Close the outer end of a small drone's right wing. In mm: x outboard from the centreline, y aft from the spinner's tip, z up from the chord plane.

- Leading edge y = 51 + 0.32x, trailing edge y 413; about 29 thick at x 290.
- The 1 mm skins end on an arc through (303, 152), (285, 210), (278, 290).
- Spar tenon: y 225 to 228, z −5 to 8, ending at x 320.
- Rear spar: y 367.5 to 370.5, ending at x 278.
- Hinge tube, 2 mm, ending at x 402.5, at y 376, z −2.65: support it at x 290 and outboard of the elevon, which has a 4.65 nose radius and ends at x 385.5. The tube must come out for repair.
- Fin against x 403, two M2.5 screws at (y, z) 298, 1.5 and 358, −1.
- Launch peg, 4 mm, at (310, 161), pulled forward with 60 N.
- Flush leading-edge guard to x 365, 6 wide below z 3, 16 above it.

Lift here reaches 18 N. We need 100 a year.

This is a closed, curved end with sockets facing four ways, so I sinter it in PA12: no tool, and the powder leaves by the open inboard end. The walls are about 0.85 mm and thicken toward the tip. One 1 mm rib at x 340, with six holes, steadies them.

A tongue 7 mm wide and 1.2 mm thick reaches under both skins for bonding. The spar's tenon slides into a pocket with 0.08 mm for glue on each face, and that pocket takes the 18 N of lift.

The peg's 60 N would tear a thin wall, so its hole runs up a solid 10 mm column, with a cone outside to shorten the free length. A 2 mm lug holds the hinge tube at x 290, and a 2.2 mm bore holds its outer end. A slot in the end face, covered by the fin, lets pliers draw the tube. The fin's screws get 7 mm bosses for heat-set inserts. A rebate takes the guard.

CAD program (CadQuery, mm):

```python
"""Right tip panel. It is drawn as the left one, with x outboard, and mirrored at the end, so the result lies at negative x."""

import cadquery as cq

SPAN = 810
FIN_T = 2
HALF = SPAN / 2 - FIN_T
APEX, SWEEP = 51, 0.32                          # leading edge: y on the centreline, and its run aft for each mm of span
HINGE_Y, HINGE_TOP, HINGE_LOW = 376, 2, -7.3
HINGE_Z, HINGE_R = (HINGE_TOP + HINGE_LOW) / 2, (HINGE_TOP - HINGE_LOW) / 2
TRAIL_Y, TRAIL_Z, TRAIL_T = 413, 0.3, 1.2
CROWN = (58, 32)                                # fullness of the upper surface at root and tip
BELLY = (46, 24)                                # fullness of the lower surface at root and tip
TIP_ROWS = [(365, 0, 1), (374, 0.5, 0.99), (382, 2, 0.96), (389, 5.5, 0.9), (394.5, 12, 0.82), (399, 23, 0.72), (HALF, 46, 0.6)]  # x, setback, thickness
TIP_LIFT, TIP_ROOM_END = 6, (402, 42, 0.62)
TIP_SEAM = [(303, 152), (285, 210), (278, 290)]
TIP_LAP, TIP_RIB_X = 7, 340
SKIN = 1.0
SKIN_END = 372.5
GLUE = 0.08
WALL = 1.2
THIN_WALL = 0.8
LEAD_IN = 0.3
INSIDE, LEDGE = SKIN + GLUE, 2.3                # depths under the surface of what is bonded in, and of its inner face
GUARD_X, GUARD_LOW, GUARD_TOP, GUARD_STEP, GUARD_ROUND = (43, 365), 6, 16, 3, (3, 7)
FIN_SCREWS = [(298, 1.5), (358, -1)]
PEG_X, PEG_BACK, PEG_SEAT, PEG_BOSS = 310, 11, -4.5, (4.7, 3.2, -3.5, -7.2)   # a cone blends each peg into the tip panel: radii and heights
PEG_PROFILE = [(1.7, -6), (2, -5.7), (2, 6.5), (3, 7.5), (3, 8.5)]     # the neck takes a launching ring of 3 mm wire
PLY = 3
SPAR_Y = 225
TENON_END = 320
TENON_Z = (-5, 8)
REAR_SPAR_Y = 367.5
ELEVON_X = (42.5, 385.5)
TIP_LUG_X = 290
LUG_R = 2.6
WIRE_HOLE = 2.2
X = cq.Vector(1, 0, 0)
Z = cq.Vector(0, 0, 1)


def brick(x0, x1, y0, y1, z0, z1):
    return cq.Workplane(origin=(x0, y0, z0)).box(x1 - x0, y1 - y0, z1 - z0, centered=False)


def rod(start, along, d, length):
    return cq.Workplane(cq.Plane(start, normal=along)).circle(d / 2).extrude(length)


def bore(body, start, along, d, length):
    """A hole with a lead-in at its mouth."""
    mouth = cq.Solid.makeCone(d / 2 + LEAD_IN, d / 2 - LEAD_IN, 2 * LEAD_IN, cq.Vector(*start), along)
    return body.cut(rod(start, along, d, length)).cut(cq.Workplane(obj=mouth))


def lead(x):
    return APEX + SWEEP * abs(x)


def contour(x, u, side, inset=0, setback=0, full=1):
    """A point of the reflexed section, upper (side 1) or lower (-1); u squared is its share of the way from nose to hinge."""
    root, tip = CROWN if side > 0 else BELLY
    depth, nose = root + (tip - root) * abs(x) / HALF, lead(x) + setback

    def point(u):
        s = u * u
        camber = 1 + 0.8 * s - 1.3 * s * s if side > 0 else 1 - 0.75 * s
        half = side * (depth * u * (1 - s) * camber + HINGE_R * s)
        return cq.Vector(x, nose + (HINGE_Y - nose) * s, HINGE_Z * s + full * half + (1 - full) * TIP_LIFT * 4 * s * (1 - s))

    way = (point(u + 1e-4) - point(u - 1e-4)).normalized()
    return point(u) + cq.Vector(0, way.z, -way.y) * (side * inset)


def curve(x, side, inset, start, *tip):
    steps = [start + (1 - start) * k / 14 for k in range(15)]
    return cq.Edge.makeSpline([contour(x, u, side, inset, *tip) for u in steps], parameters=steps)


def closed(first, second, *corners):
    """Two curves from nose to tail, joined at the nose and, by way of the corners, at the tail."""
    tail = [first.endPoint(), *corners, second.endPoint()]
    a, b = second.startPoint(), first.startPoint()
    nose = [cq.Edge.makeLine(a, b)] if (a - b).Length > 1e-6 else []
    return cq.Wire.assembleEdges([first, *(cq.Edge.makeLine(p, q) for p, q in zip(tail, tail[1:])), second, *nose])


def section(x, inset, *tip):
    trail = [] if inset else [cq.Vector(x, TRAIL_Y, TRAIL_Z + side * TRAIL_T / 2) for side in (1, -1)]
    return closed(*(curve(x, side, inset, 0.12 if inset else 0, *tip) for side in (1, -1)), *trail)


def loft(sections, ruled=False):
    return cq.Workplane(obj=cq.Solid.makeLoft(sections, ruled))


STATIONS = (-GUARD_X[1] - 1, 0, GUARD_X[1] + 1)


def wing(inset):
    return loft([section(x, inset) for x in STATIONS], ruled=True)


def nose_zone(x0, x1, low, top, step=GUARD_STEP, radii=(0, 0)):
    """The strip along the leading edge: low wide underneath, top wide above, with its outer end rounded."""
    def strip(back, radius, z0):
        outline = [(x, lead(x) + dy) for x, dy in ((x0, -15), (x1, -15), (x1, back), (x0, back))]
        bar = cq.Workplane(origin=(0, 0, z0)).polyline(outline).close().extrude(30 - z0)
        return bar.edges("|Z").edges(">Y").fillet(radius) if radius else bar
    return strip(low, radii[0], -30).union(strip(top, radii[1], step))


def outboard(shift, aft=430):
    """A prism over the plan of a tip panel, from its seam moved outward by shift."""
    front, middle, back = [(x + shift, y) for x, y in TIP_SEAM]
    return (
        cq.Workplane(origin=(0, 0, -60))
        .moveTo(*front)
        .threePointArc(middle, back)
        .lineTo(back[0], aft)
        .lineTo(420, aft)
        .lineTo(420, 120)
        .lineTo(front[0], 120)
        .close()
        .extrude(120)
    )


def make_left_tip_panel():
    joint = TIP_SEAM[2][0]
    peg_y = lead(PEG_X) + PEG_BACK
    room_rows = [(joint - 15, 0, 1), *TIP_ROWS[:-1], TIP_ROOM_END]

    rib = brick(TIP_RIB_X, TIP_RIB_X + 1, 150, 380, -30, 30)
    for y, z, d in ((200, 2, 11), (226, 2, 13), (254, 2, 13), (282, 1, 12), (310, 0, 9), (336, -1, 6)):
        rib = rib.cut(rod((TIP_RIB_X - 1, y, z), X, d, 3))

    # what stays solid inside the panel
    solid = (
        cq.Workplane()
        .add(nose_zone(280, GUARD_X[1] + WALL, GUARD_LOW + WALL, GUARD_TOP + WALL, GUARD_STEP - WALL))
        .add(brick(260, TENON_END + 2, SPAR_Y - WALL, SPAR_Y + PLY + WALL, -30, 30))
        .add(rib)
        .add(rod((PEG_X, peg_y, -20), Z, 10, 23))
    )
    for y, z in FIN_SCREWS:
        solid = solid.add(rod((HALF, y, z), -X, 7, 8.5))

    part = (
        loft([section(x, 0) for x in (joint - 15, TIP_ROWS[0][0])], ruled=True)
        .union(loft([section(x, 0, *tip) for x, *tip in TIP_ROWS]))
        .intersect(outboard(0))
    )
    part = part.union(wing(INSIDE).intersect(outboard(-TIP_LAP, aft=REAR_SPAR_Y - 0.2).cut(outboard(1.5))))

    room = loft([section(x, THIN_WALL + 0.05 + (1 - full) * 0.9, back, full) for x, back, full in room_rows], ruled=True)
    part = part.cut(room.intersect(outboard(2.5, aft=369)).cut(solid))
    part = part.cut(wing(LEDGE).intersect(outboard(-10, aft=365).cut(outboard(3.5))).cut(solid))

    foot, crest, high, low = PEG_BOSS
    boss = cq.Solid.makeCone(crest, foot, high - low, cq.Vector(PEG_X, peg_y, low), Z)
    part = (
        part.union(cq.Workplane(obj=boss))
        .cut(nose_zone(280, GUARD_X[1] + GLUE, GUARD_LOW + GLUE, GUARD_TOP + GLUE, GUARD_STEP - GLUE, [r + GLUE for r in GUARD_ROUND]))
        .cut(brick(260, TENON_END + 0.3, SPAR_Y - GLUE, SPAR_Y + PLY + GLUE, TENON_Z[0] - GLUE, TENON_Z[1] + GLUE))
        .cut(brick(260, ELEVON_X[1] + 0.8, SKIN_END, 420, -20, 20))
        .cut(rod((260, HINGE_Y, HINGE_Z), X, 2 * HINGE_R + 1.3, ELEVON_X[1] + 0.8 - 260))
        .union(brick(TIP_LUG_X - 1, TIP_LUG_X + 1, 369.5, HINGE_Y, HINGE_Z - LUG_R + 0.2, HINGE_Z + LUG_R - 0.2))
        .union(rod((TIP_LUG_X - 1, HINGE_Y, HINGE_Z), X, 2 * LUG_R, 2))
        .cut(rod((HALF, HINGE_Y, HINGE_Z), -X, WIRE_HOLE, HALF - 280))
        .cut(brick(HALF - 5, HALF, HINGE_Y - 4, HINGE_Y + 4, HINGE_Z - 1.3, HINGE_Z + 1.3))   # pliers draw the hinge tube out here, under the fin
        .cut(rod((PEG_X, peg_y, PEG_SEAT - PEG_PROFILE[0][1] + GLUE), -Z, 4.1, 12))
    )
    for y, z in FIN_SCREWS:
        part = bore(part, (HALF, y, z), -X, 3.5, 6)                           # M2.5 heat-set insert
    return part


part = make_left_tip_panel()

result = part.mirror("YZ")
```
